Cable bundles in a driverless truck must cross in front of its electrical panel without lying on the units. A support is wanted that holds up to 3 kg of cable on ties. It mounts on the rear wall with two M5 screws, 268 mm either side of the centre line and at one height. The panel is 470 mm wide and centred; its units reach 73 mm out from the wall, and their plugs and cable bends need about 60 mm more. On the right-hand side, 58 mm from the wall, a clip for the 9 mm battery lead is screwed on with an M5. It is a dry, closed space. 200 a year.

A single strip folded into a flat-bottomed U does the job: two feet on the wall, two legs beside the panel and a bar across. It is laser cut from 3 mm S235 and bent four times, with no welding.

The bar's outer face stands 143 mm from the wall, which leaves 67 mm between it and the units for plugs and bends. The legs pass 7 mm outside the panel's edges.

The strip is 16 mm wide and stands with that width upright. Loaded this way its second moment is 3 × 16³/12 = 1,024 mm⁴, and 30 N in the middle of the 490 mm bar sags it about 0.3 mm between the legs. Ties wrap round it anywhere, so it needs no slots.

The feet have 5.5 mm clearance holes. The right leg is tapped M5 for the battery lead's clip. Zinc plating is enough indoors.

The model, in build123d:

```python
"""Cable rail, drawn where it sits in the truck.

x = 0 is the centre line and +x the truck's left, y = 0 is the fork heel, and z = 0 is the floor. The rail stands out from the rear wall toward -y.
"""

import math
from build123d import *

BACK_Y = -242  # inner face of the rear wall
RAIL_X = 245
RAIL_Y = -385
RAIL_Z = 810
RAIL_SCREW_X = 268
RAIL_CLIP_Y = -300
Z = Vector(0, 0, 1)
SIDES = (1, -1)
CLEAR = {3: 3.4, 4: 4.5, 5: 5.5, 6: 6.6, 8: 9, 10: 11, 12: 13.5}


def plan(z):
    return Plane.XY.offset(z)


def side(x):
    """Sketch plane with u = y and v = z."""
    return Plane.YZ.offset(x)


def front(y):
    """Sketch plane with u = x and v = z, facing away from the rear wall, toward -y."""
    return Plane.XZ.offset(-y)


def corner(before, at, after):
    """Start, middle and end of the arc that rounds a corner."""
    p = Vector(at[:2])
    if len(at) < 3:
        return [p]
    a, b = (Vector(before[:2]) - p).normalized(), (Vector(after[:2]) - p).normalized()
    half = math.acos(a.dot(b)) / 2
    return [p + a * (at[2] / math.tan(half)), p + (a + b).normalized() * (at[2] / math.sin(half) - at[2]), p + b * (at[2] / math.tan(half))]


def track(points, closed=False):
    """Lines and arcs through the corners."""
    n = len(points)
    turns = [corner(points[k - 1], p if closed or 0 < k < n - 1 else p[:2], points[(k + 1) % n]) for k, p in enumerate(points)]
    edges = []
    for k, turn in enumerate(turns):
        if len(turn) == 3:
            edges.append(Edge.make_three_point_arc(*turn))
        if (closed or k < n - 1) and (turn[-1] - turns[(k + 1) % n][0]).length > 1e-6:
            edges.append(Edge.make_line(turn[-1], turns[(k + 1) % n][0]))
    return Wire(edges)


def sketch(points, plane=Plane.XY):
    turning = sum(a[0] * b[1] - a[1] * b[0] for a, b in zip(points, [*points[1:], points[0]]))
    return Face(track(points if turning > 0 else points[::-1], True)).moved(plane.location)


def inset(points, by, closed=True):
    """The same corners moved to the left of their direction of travel, with concentric radii."""
    moved, n = [], len(points)
    for k, p in enumerate(points):
        a, b = Vector(p[:2]) - Vector(points[k - 1][:2]), Vector(points[(k + 1) % n][:2]) - Vector(p[:2])
        a, b = (b if k == 0 and not closed else a).normalized(), (a if k == n - 1 and not closed else b).normalized()
        q = Vector(p[:2]) + Z.cross(a + b) * (by / (1 + a.dot(b)))
        moved.append((q.X, q.Y, *(r - math.copysign(1, a.cross(b).Z) * by for r in p[2:])))
    return moved


def pad(points, plane, depth, mode=Mode.ADD):
    extrude(sketch(points, plane), depth, dir=plane.z_dir, mode=mode)


def bosses(d, spots, plane, depth, mode=Mode.ADD):
    extrude([Face(Wire.make_circle(d / 2)).moved(plane.location * Pos(*spot)) for spot in spots], depth, dir=plane.z_dir, mode=mode)


def holes(d, spots, plane, depth):
    bosses(d, spots, plane, depth, Mode.SUBTRACT)


def strip(points, t, plane, width):
    """Bent sheet: points run along one face, and the metal lies to their left."""
    pad(points + inset(points, t, False)[::-1], plane, width)


def mirrored(spots):
    return [(s * u, v) for s in SIDES for u, v in spots]


with BuildPart() as rail:
    half = [(RAIL_X, RAIL_Y, 6), (RAIL_X, BACK_Y - 3, 3), (RAIL_SCREW_X + 12, BACK_Y - 3)]
    strip([(-p[0], *p[1:]) for p in half[::-1]] + half, 3, plan(RAIL_Z - 8), 16)
    holes(CLEAR[5], mirrored([(RAIL_SCREW_X, RAIL_Z)]), front(BACK_Y), 3)
    holes(5, [(RAIL_CLIP_Y, RAIL_Z)], side(-RAIL_X), 3)

result = rail.part
```
